- Rear shell of an exercise bike's display unit, which weighs under 2 kg with a tablet on it.
- Datum: the joint with the front shell, 266 x 176 mm with 8 mm corners, and its centre.
- Four posts of the front shell end 6.5 mm behind the joint, at 240 x 150 mm. 2.9 mm screws enter them from behind.
- A 3 mm steel plate on the bike's post carries the unit. Its face is 18 mm behind the joint, centred 42 mm toward the rider. 4.2 x 13 mm tapping screws come through it at 80 x 88 mm.
- Cables pass through the plate's 50 x 22 mm window.
- A USB-C plug, grip 12.4 x 6.5 mm, enters the left side 20 mm toward the rider, its axis 3.2 mm behind the joint.
- Sweat; 20,000 a year.

The posts and the plate call for two depths, so the shell has two steps: a shallow rim 9 mm deep, on which the posts land, and a tub 18 mm deep that rests on the plate and leaves room for boards and plugs. The tub's sides slope by 20 degrees, which makes the unit look thinner and frees it from the mould.

It is moulded in ABS with 2.5 mm walls, 2.35 mm on the tub's sloping sides, gated at the front edge.

Four bosses, 8.4 mm across, take the mounting screws in 3.4 mm holes. With the floor they are 12 mm tall. A 13 mm screw loses 3 mm in the plate, so 10 mm of thread holds and the tip stays inside.

The rim has four 3.2 mm holes for the case screws. A 40 x 18 mm opening lies within the plate's window, so cables touch plastic and not the steel edge. A notch 13 mm wide admits the USB plug's grip.

CAD program (CadQuery, mm):

```python
"""Console base, the display unit's rear shell.

z = 0 is the unit's front face, so the joint with the front shell lies at z = -8.
z points out of the face, x toward the rider and -y to the rider's left.
"""

import cadquery as cq

CONSOLE_L = 266
CONSOLE_W = 176
CONSOLE_WALL = 2.5
CONSOLE_TOP, CONSOLE_RIM, CONSOLE_DEEP = 8, 17, 26
USB_X = 20
USB_MOUTH, USB_Z = (13, 7), -11.2  # round the grip of a USB-C plug, 12.35 x 6.5 at most
CASE_SCREWS = (240, 150)
PLATE_X, PLATE_SCREWS = 42, (80, 88)


def pad(w, h, r, height, draft=1, edge=0, inset=0):
    """A drafted prism on z = 0 with a rounded far edge; inset gives the room inside a wall that thick."""
    outline = cq.Sketch().rect(w - 2 * inset, h - 2 * inset).vertices().fillet(r - inset)
    prism = cq.Workplane("XY").placeSketch(outline).extrude(height - inset, taper=draft)
    if edge > inset:
        prism = prism.faces(">Z").edges().fillet(edge - inset)
    return prism


def usb_mouth():
    w, h = USB_MOUTH
    return (
        cq.Workplane("XY")
        .rect(w, 8)
        .extrude(h / 2 - USB_Z - CONSOLE_TOP, taper=2)
        .rotate((0, 0, 0), (1, 0, 0), 180)
        .translate((USB_X, -CONSOLE_W / 2, -CONSOLE_TOP))
    )


def console_base_form(inset=0):
    rim = pad(CONSOLE_L, CONSOLE_W, 8, CONSOLE_RIM - CONSOLE_TOP, 3, 3, inset)
    deep = pad(CONSOLE_L - 36, CONSOLE_W - 22, 24, CONSOLE_DEEP - CONSOLE_TOP, 20, 6, inset)
    return rim.union(deep).rotate((0, 0, 0), (1, 0, 0), 180).translate((0, 0, -CONSOLE_TOP))


pins = (
    cq.Workplane("XY", origin=(PLATE_X, 0, CONSOLE_WALL - CONSOLE_DEEP))
    .rarray(*PLATE_SCREWS, 2, 2)
    .circle(8.4 / 2)
    .extrude(12 - CONSOLE_WALL, taper=0.6)
)
plate_holes = (
    cq.Workplane("XY", origin=(PLATE_X, 0, 0))
    .rarray(*PLATE_SCREWS, 2, 2)
    .circle(1.7)
    .extrude(2 * CONSOLE_DEEP, both=True)
)
case_holes = (
    cq.Workplane("XY")
    .rarray(*CASE_SCREWS, 2, 2)
    .circle(1.6)
    .extrude(2 * CONSOLE_DEEP, both=True)
)

base = (
    console_base_form()
    .cut(console_base_form(CONSOLE_WALL))
    .union(pins)
    .cut(plate_holes)
    .cut(case_holes)
    .cut(cq.Workplane("XY", origin=(PLATE_X, 0, -CONSOLE_DEEP)).box(40, 18, 8))
    .cut(usb_mouth())
)

result = base
```
